Motors come back to us when the shaft arrives scratched or rusty. I want a throwaway cover for it, 10,000 a year, for next to nothing.

The shaft is ground steel, 35 mm in diameter, and stands out 79 mm from the mounting face, with a 1 mm lead-in at its tip. It is coated with rust-preventing grease. At its root a pilot stands 3 mm proud of the mounting face, with a 90 mm seal inside it, 1.5 mm below its face, that the cover must not press on. The cover should protect the tip's edge as well. It has to go on by hand in a second, stay on while the box is thrown about, and come off by hand without a tool. Nothing in it may mark the steel or soak up the grease.

A moulded cap would need a tool of its own and more plastic. A strip of sheet wrapped round the shaft does the same for less. It is polypropylene, which grease does not attack and which is too soft to mark steel. The sheet is 0.25 mm thick, cut on a steel-rule die and curled hot round a tapered mandrel.

It is 76 mm long and stands 6 mm past the shaft's tip, so a knock meets plastic before the edge. At the root it ends 6 mm in front of the pilot, clear of the seal. The seal is 7.5 mm further in and nothing stops the sleeve before it, but a hand or the box's wall can push it only 6 mm before meeting the tip. Pushed flush, it ends level with the pilot's face, 1.5 mm short of the seal. A sleeve of 80 mm would stand 10 mm past the tip, and the same push would drive it 2.5 mm into the seal.

Eleven curls of 60 degrees make nearly two turns, so most of the shaft has a double layer. The root end goes on first. It is curled to 34.8 mm, 0.2 mm closer than the shaft, so the sheet springs open over the tip's lead-in and then lies against the greased steel. The outer end is 37 mm inside and stays clear of the shaft, so only the root rubs as the sleeve slides on or off. The sheet's free end stands off as a flap of 8 to 11 mm, to pull it by.

The sleeve will not surely stay on by its own grip. Only its last 7 mm are curled closer than the shaft. Even if its whole length were opened by 0.2 mm, the sheet would have a bending moment of only 1500 x 76 x 0.25³ / 12 x (1/17.4 - 1/17.5) = 0.05 N mm. Over 11.5 radians of wrap at a radius of 17.5 mm it would press with 0.03 N, and at a friction of 0.1 it would hold 0.003 N. The sleeve weighs 4 g, or 0.04 N, and a drop that stops at 50 g pulls it with 2 N; only the grease is left to hold it. It could slide inward as well as off: after 7.5 mm it would press on the seal and leave 1.5 mm of the tip bare. To hold it both ways, a nitrile O-ring of 28 x 3 mm, which grease does not attack, is slipped over the sleeve once that is on the shaft, about 5 mm from the root end. Round the double sheet, 36 mm across, the middle of its cord is stretched from 31 to 39 mm, or by 26%. At a stiffness of about 4 N/mm² it pulls with 4 x 7 x 0.26 = 7 N, presses the sheet on the shaft with 2π x 7 = 44 N, and at the same friction holds 4.4 N. Sleeve and ring weigh 5 g together, and the same drop pulls them with 2.5 N. A hand draws both off at once, without a tool. The ring costs a few cents and is a second movement: the sleeve goes on in a second, but the ring takes about two more, which is over the second asked for.

The model, in CadQuery, without the bought O-ring:

```python
"""Shipping sleeve. Its z starts at the open end, 85 mm in front of the mounting face, and points to the motor; y is up."""

import math
import cadquery as cq

SHAFT_D = 35
SLEEVE_L = 76  # stands 6 past the tip: pushed flush, it still ends 1.5 short of the seal
SLEEVE_T = 0.25
SLEEVE_MOUTH = dict(z=0, bore=37, gap=0.25, flap=8)  # its open end: bore of the first turn, room between the turns, and the free end that stands off at the top
SLEEVE_ROOT = dict(z=SLEEVE_L, bore=SHAFT_D - 0.2, gap=0.1, flap=11)  # here it is curled closer than the shaft, and lies against it; an O-ring round it keeps it on
CURLS, CURL_ANGLE, CURL_R = 11, 60, 17.1  # the cone is curled in steps, with a slim tapered flat between them


def polar(radius, degrees):
    return radius * math.cos(math.radians(degrees)), radius * math.sin(math.radians(degrees))


def wrap_side(end, k):
    """The flat before curl k, at that end of the sleeve: how far its inner face lies from the axis, and at which angle. The last is the flap, on top."""
    return end["bore"] / 2 + (SLEEVE_T + end["gap"]) * k * CURL_ANGLE / 360, 90 - (CURLS - k) * CURL_ANGLE


def curl_radius(k):
    return CURL_R + wrap_side(SLEEVE_ROOT, k)[0] - wrap_side(SLEEVE_ROOT, 0)[0]


def wrap_points(end, out):
    """The spiral from its inner edge to the flap's tip, that far outside the sheet's inner face: the ends of the flats, with a curl from each flat to the next."""
    def along(k, reach):
        r, angle = wrap_side(end, k)
        return tuple(a + b for a, b in zip(polar(r + out, angle), polar(reach, angle + 90)))
    cos, sin = polar(1, CURL_ANGLE)
    points = [along(0, -SLEEVE_T)]
    for k in range(CURLS):
        r, next_r = wrap_side(end, k)[0] + out, wrap_side(end, k + 1)[0] + out
        trim = (curl_radius(k) + out) * math.tan(math.radians(CURL_ANGLE / 2))  # from the corner where the flats would meet
        points += [along(k, (next_r - r * cos) / sin - trim), along(k + 1, trim - (r - next_r * cos) / sin)]
    return [*points, along(CURLS, end["flap"])]


def wrap_section(end):
    inner, outer = [wrap_points(end, out) for out in (0, SLEEVE_T)]
    spiral = cq.Workplane("XY", origin=(0, 0, end["z"])).moveTo(*outer[0])
    for points in (inner, outer[::-1]):
        spiral = spiral.lineTo(*points[0]).lineTo(*points[1])
        for curl_end, flat_end in zip(points[2::2], points[3::2]):
            spiral = spiral.tangentArcPoint(curl_end, relative=False).lineTo(*flat_end)
    return spiral.close().val()


sleeve = cq.Solid.makeLoft([wrap_section(SLEEVE_MOUTH), wrap_section(SLEEVE_ROOT)], True)

result = cq.Workplane(obj=sleeve)
```
